A 25 kg battery, 348 mm wide and 200 mm high, stands on a 2 mm tray in a mobile robot and must be held down near its front end, where 30 mm of length are free. From the middle of the battery and the top of the base plate, there is an M6 thread 192 mm out on each side, and two rubber pads of 20 × 30 × 10 mm, to be squeezed to 8.5 mm, lie on the case at 158 mm out, over its walls; nothing else may press on the lid. In a lorry shock of 5 g this end lifts with 709 N, half on each pad, and the yearly number is 500.

The pads sit close to the case's edges, so the bending stays short if the legs come down right beside the case. A single strip does it: up one side, across and down the other, with a foot turned out at each end for an M6 screw. The legs stand 350 mm apart inside, 1 mm clear of the case on each side, and so also keep it from sliding sideways. The inside height of 210.5 mm squeezes the pads by 1.5 mm when the feet are screwed flat.

Each pad pushes with 355 N at 18.5 mm from the leg's middle. In a strip of 3 × 30 mm that makes 355 × 18.5 / 45 = 146 MPa, against the 235 of S235. A 2 mm strip would see about 320 MPa and yield.

It is laser-cut with its two 6.6 mm holes, bent four times and zinc-plated.

CAD program (CadQuery, mm):

```python
"""Battery band, drawn where it stands in the robot: z = 0 is the floor, the base plate's top is at z = 175, and the battery's middle at x = 0, y = 184, with its front toward -y."""

import cadquery as cq

SIDES = (1, -1)
CLEAR = {3: 3.4, 4: 4.5, 5: 5.5, 6: 6.6, 8: 9}  # ISO 273 medium
BASE_Z = 175
PANEL_T = 3
BATTERY = (348, 339, 200)
TRAY_T = 2
BAND_Y = 72
SIDE_PLAY = 1
PAD = (20, 30, 10)
PAD_SQUEEZED = 8.5
PAD_TOP = BASE_Z + TRAY_T + BATTERY[2] + PAD_SQUEEZED
BAND_SCREWS = [(s * (BATTERY[0] / 2 + 18), BAND_Y) for s in SIDES]

x, low, high = BATTERY[0] / 2 + SIDE_PLAY + PANEL_T / 2, BASE_Z + PANEL_T / 2, PAD_TOP + PANEL_T / 2
t = PANEL_T / 2
half = [
    (x - t, high - t),
    (x - t, low - t),
    (x + 27, low - t),
    (x + 27, low + t),
    (x + t, low + t),
    (x + t, high + t),
]


def at_bend(edge):
    """Whether an edge is at a bend, not at the end of a foot."""
    return abs(edge.Center().x) < x + PANEL_T


# The inside radius of the bends is the sheet's thickness.
band = (
    cq.Workplane("XZ", origin=(0, BAND_Y, 0))
    .polyline(half + [(-px, pz) for px, pz in reversed(half)])
    .close()
    .extrude(PAD[1] / 2, both=True)
    .edges("|Y exc (<Z or >Z)")
    .filter(at_bend)
    .fillet(PANEL_T)
    .edges("|Y and (<Z or >Z)")
    .filter(at_bend)
    .fillet(2 * PANEL_T)
    .copyWorkplane(cq.Workplane("XY", origin=(0, 0, BASE_Z + PANEL_T)))
    .pushPoints(BAND_SCREWS)
    .hole(CLEAR[6], 5)
)

result = band
```
